One end of a tilting rotary table's cradle turns in this gearbox housing, which also holds the tilt drive and brake.

- Datum: tilt axis and worm wheel's mid-plane; z forward to the cradle, y up, x toward the drive motor.
- Base: top at y −161. Two of its hold-down bolts, in 26 mm counterbores at z 66, x ±100, need 50 mm of free height.
- Cradle: turns beyond z 71.
- Spindle bearing: 150 mm outside, z 25 to 45.
- Wheel: 151 mm across, 22 mm wide. Worm: 36 mm across, along x at y −88, put in from the −x end.
- Brake: disc rim pressed on a face at z −27; piston 176 mm, cylinder 178 mm, from the rear.
- Motor plate: seats at x 124.
- Loads: 3.9 kN on the bearing, 2.8 kN worm thrust, 22.8 kN brake force.
- Holds 0.47 l of oil for the worm; flood coolant outside.
- 300 a year.

Oil has to lie below the worm and reach the wheel inside a closed box. That calls for a sump wider than the worm bore above it, so the housing is sand cast in GJL-300 round a core. The sump is 92 × 74 mm and 32 mm high, and its drain opens at the floor. A cored pocket takes metal out of the thick upper corner.

After stress relief, the spindle and worm bores are machined in one set-up, which keeps them square and 88 mm apart. The bearing goes in from the front, against a shoulder at z 25. Wheel and brake go in from the rear, through bores that step up from 154 to 200 mm. The brake force returns through eight M5 threads round the rear opening: 22.8/8 = 2.9 kN each.

The front face is at z 62. Low down it steps back to z 50 over 50 mm of height, which leaves 3 mm beside the hold-down counterbores. Four M12 threads and two dowels join the sole to the base.

The model, in CadQuery:

```python
"""Tilt housing."""

import cadquery as cq
from math import cos, radians, sin


class Holes:
    def __init__(self, at, way, d, depth, pitch=0, seat=None, sink=0, through=False):
        self.at, self.way, self.d, self.depth = at, way, d, depth
        self.pitch, self.seat, self.sink, self.through = pitch, seat, sink, through


UP, DOWN, LEFT, RIGHT, FRONT, BACK = (0, 0, 1), (0, 0, -1), (-1, 0, 0), (1, 0, 0), (0, -1, 0), (0, 1, 0)


def polar(r, angle):
    return r * cos(radians(angle)), r * sin(radians(angle))


def circle(d, count, z, start=0):
    return [(*polar(d / 2, start + 360 * k / count), z) for k in range(count)]


AXIS_HEIGHT = 190
PRESS_FIT = 0.02
DOWEL_SEAT = 7.98
O_RING_CONE = 0.7
RUN_OUT = 2  # pitches of drilled hole under a thread
BOX_FRONT, BOX_REAR, BOX_END = 62, -76, 124
MODULE = 2
WHEEL_TEETH = 72
WORM_PITCH_D = 32
CENTRES = (MODULE * WHEEL_TEETH + WORM_PITCH_D) / 2
SPUR_MODULE = 1.5
PINION_TEETH = 36
GEAR_TEETH = 45
SPUR_CENTRES = SPUR_MODULE * (PINION_TEETH + GEAR_TEETH) / 2
BEARING_OD = 150
BEARING_LOW = 25
RING_D = 190
RING_FLOOR = 58
PLATE_D = 200
CYLINDER_SEAT = -66
BRAKE_FACE = -27
PISTON_D = 176
CYLINDER_D = 178
CYLINDER_ROOM = -36
CASE_D = 47
CASE_THREAD = 50
CASE_PITCH = 1.5
CASE_ROOM = 70
CASE_FLOOR = -101
NEEDLE_AT = 64
GEAR_FLOOR = 100
PINION_FLOOR = 94
GEAR_ROOM = 73
PINION_ROOM = 60
PORTS = (42, -38.5), (16, -52), (62, -4)  # in the end of the housing: brake air, the springs' vent, oil breather
FRONT_BORES = [(138, BRAKE_FACE), (BEARING_OD, BEARING_LOW), (RING_D + 1, RING_FLOOR)]  # diameter, floor
REAR_BORES = [(154, 14), (PISTON_D, BRAKE_FACE), (CYLINDER_D, CYLINDER_ROOM), (PLATE_D, CYLINDER_SEAT)]
WORM_BORES = [(23, GEAR_FLOOR), (38, 60), (CASE_D, -45), (CASE_ROOM, CASE_FLOOR)]
GEAR_BORES = [(GEAR_ROOM, GEAR_FLOOR), (35, GEAR_FLOOR - 8), (30, NEEDLE_AT + 17), (26 - PRESS_FIT, NEEDLE_AT)]  # gear, seal, lead-in, needle bearing
CORED_ROOM, CORED_WIDTH = [(60, -13), (92, -13, 8), (104, -26, 8), (118, -26, 8), (118, 10, 8), (60, 10)], 32  # in the heavy upper corner
CORED_ANGLE = 30
RING_HOLES = circle(177, 12, RING_FLOOR, 15)
PLATE_HOLES = circle(188, 8, CYLINDER_SEAT, 22.5)
CASE_NUT = Holes([(CASE_FLOOR, -CENTRES, 0)], RIGHT, CASE_THREAD, 16, CASE_PITCH)
LEAD_INS = [Holes([mouth], way, d, 2, sink=d + 2 * O_RING_CONE) for d, mouth, way in (  # for O-rings, worm seal and needle bearing
    (BEARING_OD, (0, 0, RING_FLOOR), DOWN),
    (CYLINDER_D, (0, 0, CYLINDER_SEAT), UP),
    (PISTON_D, (0, 0, CYLINDER_ROOM), UP),
    (CASE_D, (CASE_FLOOR + CASE_NUT.depth + RUN_OUT * CASE_PITCH, -CENTRES, 0), RIGHT),
    (35, (GEAR_FLOOR, -CENTRES, 0), LEFT),
    (26 - PRESS_FIT, (NEEDLE_AT + 17, -CENTRES, 0), LEFT),
)]
GEARBOX_HOLES = [Holes(RING_HOLES, DOWN, 5, 11, 0.8), Holes(PLATE_HOLES, UP, 5, 13, 0.8), CASE_NUT]
BASE_LEFT = -262
BASE_T = 29
SOLE_HOLES = [(x, y) for x in (-246, -151) for y in (-72, 70)]
SOLE_PINS = [(-246, -35), (-151, 35)]
WHEEL_X = BASE_LEFT - BOX_REAR
HOUSING_FRONT, HOUSING_TOP, HOUSING_SOLE, SHOULDER, EDGE_R = -115, 105, BASE_T - AXIS_HEIGHT, 70, 2.5
HOUSING = [(HOUSING_FRONT, HOUSING_SOLE), (BOX_END, HOUSING_SOLE), (BOX_END, HOUSING_TOP),
           (HOUSING_FRONT + SHOULDER, HOUSING_TOP, 12), (HOUSING_FRONT, HOUSING_TOP - SHOULDER, 12)]
NOTCH_Y, NOTCH_Z = -111, 50
SUMP, SUMP_LOW, SUMP_HIGH = [(-40, -134, 8), (52, -134, 8), (52, -102, 8), (-40, -102, 8)], -40, 34  # the drain opens at its floor
GALLERY, GALLERY_LOW, GALLERY_HIGH = [(-38, -115), (50, -115), (50, 0), (-38, 0)], -15, 11
COVER_HOLES = circle(80, 4, 0)
HOUSING_GLASS = Holes([(HOUSING_FRONT, -21, -13)], RIGHT, 20, 16, 1.5, seat=(32, 4))
HOUSING_PLUGS = [  # R3/8, and the length of each drilling
    ((102, -140, BOX_REAR), UP, 92), ((-26, -127, BOX_REAR), UP, 42),  # drains of gear room and worm bath
    ((84, HOUSING_TOP, 0), FRONT, 42), ((108, -CENTRES, BOX_FRONT), DOWN, 32)]  # fillers; the gear room is filled up to its own
GEAR_SUMP = (24, (-130, 0))
HOUSING_EYE = Holes([(0, HOUSING_TOP, 20)], FRONT, 10, 18, 1.5)  # for an eye bolt M10 to DIN 580
END_SCREWS, END_PINS = [(-105, -58), (-145, 36), (88, -58), (88, 45)], [(-70, -58), (60, 45)]


def end_holes(screws, pins, ports, breather_depth):
    """Threads, dowel seats, and the drillings for air and breather with their G1/8 ports."""
    air, vent, breather = [(BOX_END, *p) for p in ports]
    return [Holes([(BOX_END, *p) for p in screws], LEFT, 8, 17, 1.25), Holes([(BOX_END, *p) for p in pins], LEFT, DOWEL_SEAT, 9),
            Holes([air, breather], LEFT, 9.73, 9, 0.907), Holes([air, vent], LEFT, 4, 48, through=True), Holes([breather], LEFT, 8, breather_depth, through=True)]


HOUSING_HOLES = [
    *end_holes(END_SCREWS, END_PINS, PORTS, 32),
    Holes(HOUSING_GLASS.at, RIGHT, 12, 50, through=True), HOUSING_GLASS,
    *[Holes([mouth], way, 16.66, 13, 1.337) for mouth, way, _ in HOUSING_PLUGS],
    *[Holes([mouth], way, 12, reach, through=True) for mouth, way, reach in HOUSING_PLUGS],
    HOUSING_EYE,
    Holes([(HOUSING_FRONT, u - CENTRES, v) for u, v, _ in COVER_HOLES], RIGHT, 4, 9, 0.7),
    Holes([(y, HOUSING_SOLE, x - WHEEL_X) for x, y in SOLE_HOLES], BACK, 12, 23, 1.75),
    Holes([(y, HOUSING_SOLE, x - WHEEL_X) for x, y in SOLE_PINS], BACK, DOWEL_SEAT, 9),
]


def corners(steps):
    z, points = steps[0], []
    for d, end in steps[1:]:
        points += [(d / 2, z), (d / 2, end)]
        z = end
    return points


def outline(points):
    """A polygon; a third number rounds its corner."""
    flat = [p[:2] for p in points]
    shape = cq.Sketch().polygon([*flat, flat[0]])
    for x, y, r in (p for p in points if len(p) == 3):
        shape = shape.reset().vertices(cq.selectors.NearestToPointSelector((x, y, 0))).fillet(r)
    return shape.reset()


def slab(points, low, high, plane="XY"):
    return cq.Workplane(plane).workplane(offset=low).placeSketch(outline(points)).extrude(high - low)


def rod(d, low, high, at=(0, 0), plane="XY"):
    return cq.Workplane(plane).workplane(offset=low).moveTo(*at).circle(d / 2).extrude(high - low)


def drill(body, *patterns):
    for h in patterns:
        runs = [h.seat] if h.seat else []
        runs.append((h.d, h.depth))
        if h.pitch and not h.through:
            runs.append((h.d - h.pitch, h.depth + RUN_OUT * h.pitch))
        points = corners((0, *runs))
        if h.sink:
            points[:1] = (h.sink / 2, 0), (h.d / 2, (h.sink - h.d) / 2)
        tool = (
            cq.Workplane("XZ")
            .polyline([(0, 0), *points, (0, runs[-1][1])])
            .close()
            .revolve(360, (0, 0, 0), (0, 1, 0))
            .val()
        )
        tools = [tool.moved(cq.Location(cq.Plane(origin=p, normal=h.way))) for p in h.at]
        body = body.cut(cq.Workplane("XY").newObject(tools))
    return body


def cored(points, low, high, plane="XY"):
    room = slab(points, low, high, plane)
    return room.faces(cq.selectors.ParallelDirSelector(room.plane.zDir)).edges().fillet(4)


def bore_gearbox(body):
    """Spindle, brake, worm and gear rooms."""
    for d, floor in FRONT_BORES:
        body = body.cut(rod(d, floor, BOX_FRONT))
    for d, floor in REAR_BORES:
        body = body.cut(rod(d, BOX_REAR, floor))
    for d, floor in WORM_BORES:
        body = body.cut(rod(d, HOUSING_FRONT, floor, (-CENTRES, 0), "YZ"))
    for d, floor in GEAR_BORES:
        body = body.cut(rod(d, floor, BOX_END, (-CENTRES, 0), "YZ"))
    body = body.cut(rod(PINION_ROOM, PINION_FLOOR, BOX_END, (SPUR_CENTRES - CENTRES, 0), "YZ"))
    return drill(body, *LEAD_INS, *GEARBOX_HOLES)


housing = (
    slab(HOUSING, BOX_REAR, BOX_FRONT)
    .faces("|Z")
    .edges()
    .filter(lambda e: e.Center().x < BOX_END - 1 and e.Center().y > HOUSING_SOLE + 1)
    .fillet(EDGE_R)
)
notch = [(HOUSING_SOLE, NOTCH_Z), (NOTCH_Y, NOTCH_Z), (NOTCH_Y, BOX_FRONT), (HOUSING_SOLE, BOX_FRONT)]
housing = (
    housing
    .cut(slab(notch, HOUSING_FRONT, BOX_END, "YZ"))
    .cut(cored(SUMP, SUMP_LOW, SUMP_HIGH))
    .cut(cored(GALLERY, GALLERY_LOW, GALLERY_HIGH))
    .cut(cored(CORED_ROOM, -CORED_WIDTH / 2, CORED_WIDTH / 2, "XZ").rotate((0, 0, 0), (0, 0, 1), CORED_ANGLE))
)
housing = bore_gearbox(housing)
housing = housing.cut(rod(GEAR_SUMP[0], GEAR_FLOOR, BOX_END, GEAR_SUMP[1], "YZ"))
housing = drill(housing, *HOUSING_HOLES)

result = housing
```
